- Body of a small hobby servo: carries motor, potentiometer and gear axes. 200,000 a year.
- Datum, mm: X from the lead end, Y from the mid-plane, Z from the servo's base.
- Bottom cover joins at Z 1.8, top case at Z 18.1. The body passes a 31 x 12.5 opening.
- Motor: X 21.72, 10 across, 8 over flats facing X, front at Z 17, boss 4 x 0.4. Its pinion reaches Z 19.15.
- Potentiometer: X 9.8, 9.6 across, 8.4 over flats facing Y, front at Z 17, bush 3 x 0.6, shaft 1.5 dia up into the output gear.
- Gear pins: 1.2 dia at X 16, 0.8 dia at X 22. Gear bores start at Z 18.25 and 20.55. The first wheel is 9.82 across. The gear at X 22 is dished, 6.2 across, and its rim hangs down to Z 19.55.
- Output gear, X 9.8: hub 3.2 dia, underside Z 24.1, in a groove 1.1 wide and 2 deep. Side load 76 N with the rod 19.5 out.
- Board 15.9 x 9.2 from X 1.5, but only 5 wide up to X 3.6, between the screw bosses; top at Z 9.8. Lead 3.6 x 1.2 at Z 5.1.
- Four 1.4 screws, 1.7 in from the sides.

One moulding has to set every gear centre, so a deck 1.1 mm thick crosses the body at Z 17 to 18.1, with the pilots for motor and potentiometer on the same piece as the pin seats. It is injection moulded in PC-ABS, which shrinks little and evenly.

The 10 mm motor leaves little of a 12 mm body, so the 1.2 mm side walls are scalloped to 0.9 mm beside it. Ribs and a partition bear on the flats of both units and take their torque. The partition and the potentiometer's ribs end at Z 9.8, where the board lies against them.

The far pin stands almost over the motor shaft. A hood, 5.2 mm across, covers the pinion and carries that pin.

The output hub runs in a cup on a 5.2 mm post. Against the 76 N, a cored buttress 3.6 mm wide and 9.6 mm long braces the post across the deck. The long screw passages are cored from both ends and are 1.5 mm at their waist.

The part in CadQuery (millimetres):

```python
"""Middle case."""

import math
import cadquery as cq

case_l, case_w, corner_r = 30, 12, 1.2
wall_draft = 0.5
slope = math.tan(math.radians(wall_draft))
cover_seam, deck_z = 1.8, 18.1
waist_z = (cover_seam + deck_z) / 2
flare = (deck_z - waist_z) * slope  # the middle case is this much fuller at its foot, and slimmer at its deck
wall = 1.2
top_wall = 1.05
deck_t = 1.1
deck_under = deck_z - deck_t
lip_t, lip_h, lip_play, lip_gap = 1.1, 0.8, 0.05, 7
lip_draft = 5
lead_in = 0.3
rib_t = 1.25
rib_play = 0.1
inner_r = 0.3
screw_inset = 1.7  # leaves a wall that fills beside each passage
screw_hole_d = 1.5
boss_r = 1.8
screw_places = [(x, y) for x in (screw_inset, case_l - screw_inset) for y in (screw_inset - case_w / 2, case_w / 2 - screw_inset)]
core_d, lead_z = 1.2, 5.1
collar_w, collar_out, collar_z = 5.4, 0.4, 6.8
exit_w, lead_pinch = 3.8, 0.25
exit_z = lead_z + (core_d - lead_pinch) / 2
stages = [(0.2, 9, 48), (0.2, 12, 48), (0.4, 7, 23), (0.4, 8, 23)]
tooth_forms = [(20, 0.35, 0.95, 0.9, 0.05), (20, 0.3, 1, 0.9, 0.04), (22.5, 0.35, 0.9, 0.9, 0.03), (22.5, 0.1, 1, 0.75, 0.03)]
centres = [m * (small + large) / 2 for m, small, large in stages]
output_x = 9.8
middle_x = output_x + centres[3]
far_x = middle_x + centres[2]
swell_room = 0.02  # the nylon pinion and first wheel are drawn dry, and grow in room air
motor_x = middle_x + centres[0] + swell_room
end_float, wheel_gap, gear_gap, pad_h, pad_w = 0.05, 0.4, 0.2, 0.1, 0.4
faces = [0.9, 1.8, 2, 3.9]
hood_d, hood_under, hood_z, hood_gap, pinion_room_d = 5.2, 19.3, 20.4, 0.15, 3.4
dish_depth = 1
second_z = hood_z + pad_h + end_float - dish_depth
third_z = second_z + faces[1] + wheel_gap
output_z = third_z + faces[2] + wheel_gap - end_float
middle_pin_d = 1.2
middle_pin_z = 15.9
far_pin_d = 0.8
far_pin_z = 19.7
pin_play = 0.03
pin_grip = 0.01
pin_boss_d = 2.6
pin_lead_in = 0.15
trough_d, trough_depth = 5.6, 0.2
gear_hub_d, cup_h, post_d, post_bore_d, post_rib_l = 3.2, 1.6, 5.2, 1.9, 4.8
buttress_w, buttress_gap, buttress_core_d, buttress_core_pitch = 3.6, 0.3, 1.1, 6.4
motor_d = 10
motor_flats = 8
motor_boss_d = 4
motor_pilot_h = 0.4
motor_rib_z = 6
seat_play = 0.04
pot_flats = 8.4
pot_bush_d = 3
pot_bush_h = 0.6
pot_shaft_d = 1.5
pot_rib_pitch = 3.4
board_t = 1
board_z = 8.8


def level(z, x=0):
    return cq.Workplane("XY", origin=(x, 0, z))


def rounded_block(length, width, r, z, amount, angle=wall_draft):
    """A rounded rectangle drawn up or down from z, its sides leaning in by the draft angle."""
    plan = cq.Sketch().rect(length, width).vertices().fillet(r)
    return level(z).placeSketch(plan).extrude(amount, taper=angle)


def room(inset, boss, z, amount, angle=wall_draft):
    """The inside of the case, between the walls and the corner bosses, narrowing from z by the draft angle."""
    body = level(z, case_l / 2).rect(case_l - 2 * inset, case_w - 2 * inset).extrude(amount, taper=angle)
    # The bosses are fullest where the room is narrowest
    r = boss + abs(amount) * math.tan(math.radians(angle))
    corner = rounded_block(4 * r, 4 * r, r, z + amount, -amount, angle)
    for x, y in screw_places:
        body = body.cut(corner.translate((x + math.copysign(r, x - case_l / 2), y + math.copysign(r, y), 0)))
    return body


def turned(profile):
    """A solid of revolution about Z through points (radius, z), closed along the axis."""
    points = [(0, profile[0][1]), *profile, (0, profile[-1][1])]
    return cq.Workplane("XZ").polyline(points).close().revolve(360, (0, 0, 0), (0, 1, 0))


def drafted_round(r, z, amount, angle=wall_draft):
    """A round drawn up or down from z, narrowing by the draft angle, or widening if it is negative."""
    return turned([(r, z), (r - abs(amount) * math.tan(math.radians(angle)), z + amount)])


def cored_hole(d, mouth, bottom, lead):
    """A hole from z = mouth down to z = bottom, with a lead-in."""
    return turned([(d / 2 + lead, mouth), (d / 2, mouth - lead), (d / 2, bottom)])


def wheel_r(stage):
    (module, _, count), (_, shift, _, addendum, _) = stages[stage], tooth_forms[stage]
    return module * (count / 2 + addendum - shift)


def wheel_room(gap, height):
    """Room for the first wheel above the deck, widening upward."""
    return drafted_round(wheel_r(0) + gap, deck_z, height, -wall_draft).translate((middle_x, 0, 0))


board_top = board_z + board_t
side_y = case_w / 2 - wall / 2

middle_case = rounded_block(
    case_l + 2 * flare, case_w + 2 * flare, corner_r + flare, cover_seam, deck_z - cover_seam
).translate((case_l / 2, 0, 0))

# Collar round the lead
middle_case = middle_case.union(
    level(cover_seam).rect(2 * (collar_out + flare), collar_w).extrude(collar_z - cover_seam, taper=wall_draft)
)
inside = room(wall - flare, boss_r - flare, cover_seam, deck_under - cover_seam)
middle_case = middle_case.cut(inside.faces(">Z").edges().fillet(inner_r))
middle_case = middle_case.cut(
    level(cover_seam).rect(4 * wall, exit_w).extrude(exit_z - cover_seam, taper=wall_draft)
)
middle_case = middle_case.edges(cq.selectors.NearestToPointSelector((-collar_out, 0, exit_z))).fillet(collar_out)

# The side walls are scalloped to take the motor's round sides
r = motor_d / 2 + seat_play
middle_case = middle_case.cut(
    turned([(r + (deck_under - cover_seam) * slope, cover_seam), (r, deck_under)]).translate((motor_x, 0, 0))
)

# Ribs that key the potentiometer, and the partition that keys the motor; the board lies against their ends
pot_rib_y = (pot_flats + rib_play) / 2
middle_case = middle_case.union(
    level(deck_under, output_x)
    .rarray(pot_rib_pitch, side_y + pot_rib_y, 2, 2)
    .rect(rib_t, side_y - pot_rib_y)
    .extrude(board_top - deck_under, taper=wall_draft)
)
middle_case = middle_case.union(
    level(deck_under, motor_x - (motor_flats + rib_play) / 2 - rib_t / 2)
    .rect(rib_t, 2 * side_y)
    .extrude(board_top - deck_under, taper=wall_draft)
)

# Rib behind the motor's other flat, with a lead-in
motor_rib_l = case_l - wall / 2 - motor_x - (motor_flats + rib_play) / 2
middle_case = middle_case.union(
    level(deck_under, case_l - wall / 2 - motor_rib_l / 2)
    .rect(motor_rib_l, rib_t)
    .extrude(motor_rib_z - deck_under, taper=wall_draft)
    .faces("<Z")
    .edges("<X")
    .chamfer(lead_in)
)

# Boss under the middle pin
middle_case = middle_case.union(
    drafted_round(pin_boss_d / 2, deck_under, middle_pin_z - deck_t - deck_under, 1).translate((middle_x, 0, 0))
)

# Lip for the top case, left out beside the first gear
lip_lean = lip_h * math.tan(math.radians(lip_draft))
lip = (
    room(top_wall + lip_play, boss_r + lip_play, deck_z, lip_h, lip_draft)
    .cut(
        room(
            top_wall + lip_play + lip_t - lip_lean,
            boss_r + lip_play + lip_t - lip_lean,
            deck_z + lip_h,
            -lip_h,
            lip_draft,
        )
    )
    .cut(level(deck_z + lip_h, middle_x).rect(lip_gap + 2 * lip_lean, case_w).extrude(-lip_h, taper=lip_draft))
)
middle_case = middle_case.union(lip)

# Hood over the pinion, which carries the far pin
hood_h = hood_z - deck_z
hood = drafted_round(hood_d / 2, deck_z, hood_h).translate((motor_x, 0, 0)).cut(wheel_room(hood_gap, hood_h))
middle_case = middle_case.union(hood)

# Ribbed post, open toward the first and third wheels; its cup is the output's lower bearing and takes its thrust
post_h = output_z + cup_h - deck_z
post = drafted_round(post_d / 2, deck_z, post_h).translate((output_x, 0, 0)).cut(wheel_room(gear_gap, post_h))
middle_case = middle_case.union(post)

# A cored buttress carries the cup's side load to both side walls
buttress_h = output_z - buttress_gap - deck_z
buttress = (
    rounded_block(buttress_w, 2 * post_rib_l, inner_r, deck_z, buttress_h)
    .translate((output_x, 0, 0))
    .union(
        level(deck_z, output_x - post_rib_l / 2).rect(post_rib_l, rib_t).extrude(buttress_h, taper=wall_draft)
    )
)
buttress_core = drafted_round(buttress_core_d / 2, deck_z, buttress_h, -wall_draft)
for y in (-buttress_core_pitch / 2, buttress_core_pitch / 2):
    buttress = buttress.cut(buttress_core.translate((output_x, y, 0)))
middle_case = middle_case.union(buttress.cut(wheel_room(gear_gap, buttress_h)))

middle_case = middle_case.cut(
    cored_hole(gear_hub_d + pin_play, output_z + cup_h, output_z - end_float, pin_lead_in).translate((output_x, 0, 0))
)
post_slot_w = post_bore_d + 2 * (output_z - deck_z) * slope
middle_case = middle_case.cut(
    level(output_z, output_x + post_bore_d / 2)
    .slot2D(post_bore_d + post_slot_w, post_slot_w)
    .extrude(deck_z - output_z, taper=wall_draft)
)

# Trough under the first gear's gate, thrust pads and seats of the gear pins
middle_case = middle_case.cut(
    level(deck_z, middle_x).circle(trough_d / 2).circle(middle_pin_d / 2 + pad_w).extrude(-trough_depth)
)
for x, z, d, bottom in ((middle_x, deck_z, middle_pin_d, middle_pin_z), (far_x, hood_z, far_pin_d, far_pin_z)):
    middle_case = middle_case.union(level(z, x).circle(d / 2 + pad_w).extrude(pad_h))
    middle_case = middle_case.cut(cored_hole(d - pin_grip, z + pad_h, bottom, pad_h).translate((x, 0, 0)))

# Pilots of the motor and the potentiometer
for x, boss, h, d, top in (
    (motor_x, motor_boss_d, motor_pilot_h, pinion_room_d, hood_under),
    (output_x, pot_bush_d, pot_bush_h, pot_shaft_d + gear_gap, deck_z),
):
    r, step = (boss + seat_play) / 2, deck_under + h + end_float
    pilot = turned([(r + pin_lead_in, deck_under), (r, deck_under + pin_lead_in), (r, step), (d / 2, step), (d / 2, top)])
    middle_case = middle_case.cut(pilot.translate((x, 0, 0)))

# Screw passages, cored from both ends
passage = turned([(screw_hole_d / 2 + flare, cover_seam), (screw_hole_d / 2, waist_z), (screw_hole_d / 2 + flare, deck_z)])
for x, y in screw_places:
    middle_case = middle_case.cut(passage.translate((x, y, 0)))

result = middle_case
```
